- Floor of an excavator cab, 20 a year. It lifts off after the cab, once the four mount screws are out.
- Datum: slew axis; x rearward, y right; mm.
- Cab frame on top: x -680 to 500, y -815 to 85.
- M16 mount screws pass at x -580 and 400, y -715 and -15.
- Seat: M10 screws at x -342 and 242, y -555, -475, -255, -175, into bars welded below. Belt pull: 4 kN a screw.
- Access below, under screwed covers (M6 in the floor): x -592 to -425, y -645 to -85; x -260 to 110, y -580 to -160; x -296 to -102, y -112 to 12.
- Cover screws: (-580 and -437, -658 and -72); (-274 and 124, -540 and -200); (-310 and -88, -95 and -5).
- Two electronic cases, M6: x 365±50, y -530±108 and -200±108.
- Cable grommet, 56 hole: (300, -365).

The floor is clamped between the mounts and the cab frame, and the seat's pull goes into the bars below. Downward the bars hang on the sheet, which takes seat and driver, some 200 kg, to the mounts. With half on each bar this bends it by 220 N m at most; even where two openings leave only 356 mm of plate, that is about 100 MPa, against a yield of 235. So mild steel does, cut by laser to 1180 x 900 mm.

The threads settle its thickness. Twenty M6 screws hold the covers and cases, and 6 mm gives each a full diameter of thread without weld nuts. No nuts then hang below to catch hoses.

The three openings have 10 mm corner radii. They are kept apart, so strips of plate remain between them and the seat's screws pass through solid floor. Clearance holes are 17.5 mm for the mounts and 11 mm for the seat, so the frame, seat and floor can be lined up before tightening.

The part in OpenSCAD (millimetres):

```openscad
// Cab floor.

$fn = 96;

// ISO 273, medium
CLEAR_10 = 11;
CLEAR_16 = 17.5;

function grid(xs, ys) = [for (x = xs, y = ys) [x, y]];

CAB_POSTS = grid([-580, 400], [-715, -15]);
CASE_FEET = grid([-108, 108], [-50, 50]);
DUCT = 56;
CAB_TUBE = 60;
FLOOR_T = 6;
CAB_SIDE = [-650, 470];  // centre lines of a side frame's uprights
CAB_Y = [-785, 55];
CAB_MID = -365;
CAB_FRONT = CAB_SIDE[0] - CAB_TUBE / 2;
CAB_BACK = CAB_SIDE[1] + CAB_TUBE / 2;
CAB_LEFT = CAB_Y[0] - CAB_TUBE / 2;
CAB_RIGHT = CAB_Y[1] + CAB_TUBE / 2;
SEAT_BASE = [-310, 210];
FLOOR_RIBS = [SEAT_BASE[0] - 32, SEAT_BASE[1] + 32];
RIB_BOLTS = [-190, -110, 110, 190];
SEAT_BASE_BOLTS = grid(FLOOR_RIBS, [for (y = RIB_BOLTS) CAB_MID + y]);
COMPUTER = [365, CAB_MID - 165];
RADIO = [365, CAB_MID + 165];

// over the deck's driver module
HATCH = [-296, -102, -112, 12];
HATCH_SCREWS = grid([-310, -88], [-95, -5]);

// over the main valve
PEDAL_HATCH = [-592, -425, -645, -85];
PEDAL_SCREWS = grid([-580, -437], [-658, -72]);

// over the slew drive, the pilot block and the front battery's tray
SEAT_HATCH = [-260, 110, -580, -160];
SEAT_HATCH_SCREWS = grid([-274, 124], [-540, -200]);

FLOOR_DUCT = [300, CAB_MID];
SCREW_HOLE = 6;

// b: [x0, x1, y0, y1], r: corner radius
module rect(b, r) {
    translate([b[0] + r, b[2] + r])
        offset(r = r)
            square([b[1] - b[0] - 2 * r, b[3] - b[2] - 2 * r]);
}

module holes(places, d) {
    for (place = places)
        translate(place)
            circle(d = d);
}

module cab_floor() {
    linear_extrude(height = FLOOR_T, center = true)
        difference() {
            rect([CAB_FRONT, CAB_BACK, CAB_LEFT, CAB_RIGHT], 6);

            holes(CAB_POSTS, CLEAR_16);
            holes(SEAT_BASE_BOLTS, CLEAR_10);

            // Where the units' feet stand, in plan
            for (unit = [COMPUTER, RADIO])
                translate(unit)
                    rotate(-90)
                        holes(CASE_FEET, SCREW_HOLE);

            for (screws = [HATCH_SCREWS, PEDAL_SCREWS, SEAT_HATCH_SCREWS])
                holes(screws, SCREW_HOLE);

            holes([FLOOR_DUCT], DUCT);

            for (hatch = [HATCH, PEDAL_HATCH, SEAT_HATCH])
                rect(hatch, 10);
        }
}

cab_floor();
```
